Static from powders and plastic boats has to drain from a laboratory balance. Its left front post is wired to the metal base and the right one is not. Please design the link that joins the tops of the two, above the plastic frame that sits on them.

The posts are 157 mm apart. An M3 screw with a 5.7 mm head goes down into each, through a round pocket in the frame, 6.8 mm across and 3 mm deep. From each pocket a slot of the same depth, 4.1 mm wide, runs inward and ends 7.5 mm from the screw's axis. Between the slots the link lies on the frame's flat top.

It carries no load and only a trace of current. Hands brush along it when they reach in from above, and it is wiped with water or 70% ethanol. We build 20,000 balances a year, with one link in each.

The link must conduct between two screws, fit the frame's slots and be safe to touch. A strip of 5052 aluminium, 0.8 mm thick, does that, and a progressive die blanks, pierces and bends it at this volume.

The strip is 3.5 mm wide, which leaves 0.3 mm on each side in the slot. Its ends widen to 6.2 mm eyes with 3.2 mm holes, so the screw heads clamp metal all round and the eyes still clear the pockets by 0.3 mm.

Each end steps down 3 mm through two 60 degree bends with an inside radius of 0.8 mm. The step takes about 3 mm of length. That puts it between the edge of the screw head and the end of the slot, so the eye lies flat in its pocket and the middle lies flat on the frame.

The two upper edges of the raised part are rounded to 0.25 mm, because hands meet them. The bar is painted, and paint insulates. The eyes rest on plastic, so the charge can pass only under the screw heads, and a bar painted all over may not drain the right post. Before painting, the top of each eye is therefore masked over its full 6.2 mm, so that the head clamps bare aluminium. This leaves a bare rim 0.25 mm wide round the head, and 5052 stands water and ethanol unpainted. The contact under the screw heads still has to be tested, from post to post.

The model, in build123d:

```python
"""Static bar."""

from math import radians, tan
from build123d import *

POST_X = 78.5
FRAME_TOP = 303
SEAT_Z = 300
BAR_W, BAR_T, BAR_RAMP, BAR_X, BAR_EYE, BAR_EDGE = 3.5, 0.8, 60, 73, 6.2, 0.25


def bent(path, t, r):
    """The section of a sheet whose middle follows path, with inner radius r at each bend."""
    with BuildSketch() as section:
        with BuildLine():
            FilletPolyline(*path, radius=r + t / 2)
        trace(line_width=t)
    return section.sketch


BAR_RISE = FRAME_TOP - SEAT_Z
BAR_PATH = [(-POST_X - 4, 0), (-BAR_X - BAR_RISE / tan(radians(BAR_RAMP)) + 0.5, 0), (-BAR_X + 0.5, BAR_RISE)]

with BuildPart() as bar:
    with BuildSketch(Plane.XZ):
        with Locations((0, BAR_T / 2)):
            add(bent(BAR_PATH + [(-x, z) for x, z in BAR_PATH[::-1]], BAR_T, BAR_T))
    extrude(amount=BAR_EYE, both=True)
    with BuildSketch():
        Rectangle(2 * POST_X, BAR_W)
        # the tops of the eyes are masked before painting, so that the screw heads clamp bare metal
        with GridLocations(2 * POST_X, 0, 2, 1):
            Circle(BAR_EYE / 2)
            Circle(1.6, mode=Mode.SUBTRACT)
    extrude(amount=5, mode=Mode.INTERSECT)
    # the two edges that a hand meets are brushed round
    fillet(bar.faces().sort_by(Axis.Z)[-1].edges().filter_by(Axis.X), BAR_EDGE)

result = bar.part
```
